Each side wall of this tracked robot's hull carries a track drive, a track frame and the tow points. One drawing should serve left and right; 80 a year. x runs rearward, z up from the ground.

The folded tub that it closes has corners at (-860, 624), (-860, 480), (-600, 250), (690, 250) and (690, 624), and is fillet welded from outside.

M10 screws hold everything:
- drive: 90 mm pilot at (556, 467), six on a 124 circle, the first level with the axis; an 8 mm doubler is welded round it
- frame arms: ±58, ±40 about x -470, -30 and 320 at z 455
- frame stays: x ±24, z -14 and +42, about (-602, 306) and (388, 306)
- bumper: (-825, 505), (-780, 505), (-780, 575)

The drive puts in 700 N m of torque and 1.4 kN m of bending. Tow hooks need 42 mm eyes near (-778, 338) and (736, 340), for 8 kN each.

Everything bolts to one plane, so a flat plate does the job, and the same flat plate fits either side as it is. I cut it by laser from 6 mm S355; the stronger grade is for the bending round the drive.

At peak torque the six drive screws share 700/0.062 = 11.3 kN, or 1.9 kN each. On a 10 mm screw in 6 mm plate that is 31 MPa. Screw holes are 11 mm and the pilot hole 90.4, so the pilot centres the drive and the screws don't.

The outline stands 6 mm outside the tub at floor and rear wall, as a land for the fillet weld. The tow eyes are part of the plate: an ear reaches out at the rear, and the plate runs on below the sloping bow in front. The thinnest land round an eye is about 20 mm, so 8 kN tears at 8,000/(2 x 20 x 6) = 33 MPa. No welded lug is needed.

CAD program (FreeCAD, mm):

```python
"""Hull side."""

import math
import FreeCAD as App
import Part
from FreeCAD import Vector

SIDE_T = 6
HULL_FRONT, HULL_REAR, HULL_FLOOR, HULL_TOP = -860, 690, 250, 624
GLACIS_TOP, GLACIS_FOOT = 480, -600
TOW_EYE_D, REAR_EYE = 42, (736, 340)
CHEEK_SCREWS = [(-825, 505), (-780, 505), (-780, 575)]
ROAD_X = [-415 + 330 * k for k in range(4)]
SPROCKET = (556, 467)
ARM_REACH = 140
PIVOT_X = [x - ARM_REACH for x in ROAD_X]
STAY_X = [PIVOT_X[k] - 47 for k in (0, -1)]
STAY_Z = 306
STAY_SCREWS = [(a * 24, z) for a in (-1, 1) for z in (-14, 42)]
OUTRIGGER_X = (-470, -30, 320)
OUTRIGGER_Z = 455
OUTRIGGER_SCREWS = [(a * 58, b * 40) for a in (-1, 1) for b in (-1, 1)]
DRIVE_CIRCLE = 124
DRIVE_SCREWS = 6
DRIVE_PILOT = 90


def polar(d, count, centre=(0, 0)):
    """So many evenly spaced points on a circle."""
    angles = [math.radians(360 * k / count) for k in range(count)]
    return [(centre[0] + d / 2 * math.cos(a), centre[1] + d / 2 * math.sin(a)) for a in angles]


def shifted(points, by):
    return [(p[0] + by[0], p[1] + by[1]) for p in points]


def outline(points):
    """A face through corners (x, z) or (x, z, radius)."""
    corners, edges = [], []
    for before, here, after in zip(points[-1:] + points, points, points[1:] + points[:1]):
        p, r = Vector(here[0], 0, here[1]), here[2] if len(here) > 2 else 0
        if not r:
            corners.append((p,))
            continue
        a = (Vector(before[0], 0, before[1]) - p).normalize()
        b = (Vector(after[0], 0, after[1]) - p).normalize()
        half = a.getAngle(b) / 2
        middle = (a + b).normalize()
        corners.append((p + a * (r / math.tan(half)), p + middle * (r / math.sin(half) - r), p + b * (r / math.tan(half))))
    for here, after in zip(corners, corners[1:] + corners[:1]):
        if len(here) > 1:
            edges.append(Part.Arc(*here).toShape())
        if (after[0] - here[-1]).Length > 1e-6:
            edges.append(Part.LineSegment(here[-1], after[0]).toShape())
    return Part.Face(Part.Wire(edges))


def plate(points, thickness):
    """Extrudes corners from the xz plane, towards -y."""
    return outline(points).extrude(Vector(0, -thickness, 0))


def rounds(points, d, length):
    """Cylinders from the xz plane, towards -y."""
    return [Part.makeCylinder(d / 2, length, Vector(px, 0, pz), Vector(0, -1, 0)) for px, pz in points]


lap = 6  # land for the fillet weld
(x, z), ear = REAR_EYE, 46
part = plate([(HULL_FRONT - lap, HULL_TOP), (HULL_FRONT - lap, GLACIS_TOP - 3), (-824, 440, 10), (-824, 324, 10), (-788, 290, 10), (-654, 290, 10),
              (GLACIS_FOOT - 2, HULL_FLOOR - lap, 10), (HULL_REAR + lap, HULL_FLOOR - lap, 10), (x + ear, z - ear / 2, 20), (x + ear, z + ear / 2, 20),
              (HULL_REAR + lap, z + 2 * ear, 20), (HULL_REAR + lap, HULL_TOP)], SIDE_T)
cuts = rounds([(-778, 338), REAR_EYE], TOW_EYE_D, SIDE_T)
cuts += rounds([p for x in STAY_X for p in shifted(STAY_SCREWS, (x, STAY_Z))], 11, SIDE_T)
cuts.append(plate([(-742, 310, 3), (-704, 310, 3), (-728, 342, 3)], SIDE_T))
cuts += rounds(CHEEK_SCREWS + polar(DRIVE_CIRCLE, DRIVE_SCREWS, SPROCKET), 11, SIDE_T)
cuts += rounds([SPROCKET], DRIVE_PILOT + 0.4, SIDE_T)
cuts += rounds([p for x in OUTRIGGER_X for p in shifted(OUTRIGGER_SCREWS, (x, OUTRIGGER_Z))], 11, SIDE_T)

result = part.cut(cuts)
Part.show(result)
```
